A body jet on a shower column swivels on a ball that is fixed to the column. This nut goes behind the ball and keeps the jet on it.

Measured from the ball's centre, with the wall behind:
- Ball 18 mm. Behind it, an 11 mm neck up to 8.5 mm, widening to a 14.9 mm collar at 10.5 mm. Ball, neck and collar are one piece, and the nut has to go on from the collar's end.
- In front, the jet's cup has an M22 × 1 outside thread from 0 to 5.7 mm, ending at a 25 mm shoulder. A rubber ring in the cup presses on the ball.
- The column's surface is 12.6 mm behind.
- Swivel at least 10° in every direction, smoothly.
- Water pushes the cup outward with up to 100 N.
- Chrome look, 15,000 a year.

The mouth decides this part. It must let the 14.9 mm collar through but hold the 18 mm ball, so it is 15.2 mm. With its edge 6.5 mm behind the ball's centre, the 11 mm neck touches it at 16°, comfortably more than asked.

Inside, a spherical seat of 9.02 mm radius fits the ball. The band that bears runs from 15.2 to 17 mm across, about 46 mm² seen from the front, so 100 N presses with only 2.2 MPa.

The M22 × 1 thread is 7.2 mm deep, 1.5 mm more than the cup's. The nut therefore stops on the cup's shoulder, and the squeeze on the rubber ring comes from the sizes, not from the fitter's hand.

Outside it is 25 mm, like the shoulder, with a 2.5 mm chamfer at the back. The fitter needs a grip to tighten the nut against the shoulder, or turning the jet could work it loose. So the 9.7 mm in front of the chamfer has a straight knurl of 0.8 mm pitch, 25 mm over the ridges. The program draws this outside smooth, as it does the threads, and calls for the knurl in a comment.

It is turned, knurled, bored and tapped from brass bar, polished and chrome plated.

The part in CadQuery (millimetres):

```python
"""Jet nut."""

import cadquery as cq

M22 = (22, 1)
BALL_D = 18
MOUTH_D = 15.2
MOUTH_Z = -6.5
SEAT_Z = -3
JET_SEAT = 5.7
JET_NUT_D = 25  # over a straight knurl of 0.8 pitch, from the chamfer to the front
JET_THREAD = 7.2

result = (
    cq.Workplane("XY", origin=(0, 0, MOUTH_Z))
    .circle(JET_NUT_D / 2)
    .extrude(JET_SEAT - MOUTH_Z)
    .faces("<Z")
    .edges()
    .chamfer(2.5)
    .faces(">Z")
    .workplane()
    .hole(M22[0], JET_THREAD)
    .faces(">Z")
    .workplane()
    .hole(M22[0] - M22[1], JET_SEAT - SEAT_Z)
    .faces(">Z")
    .workplane()
    .hole(MOUTH_D)
    .cut(cq.Workplane("XY").sphere(BALL_D / 2 + 0.02))
)
```
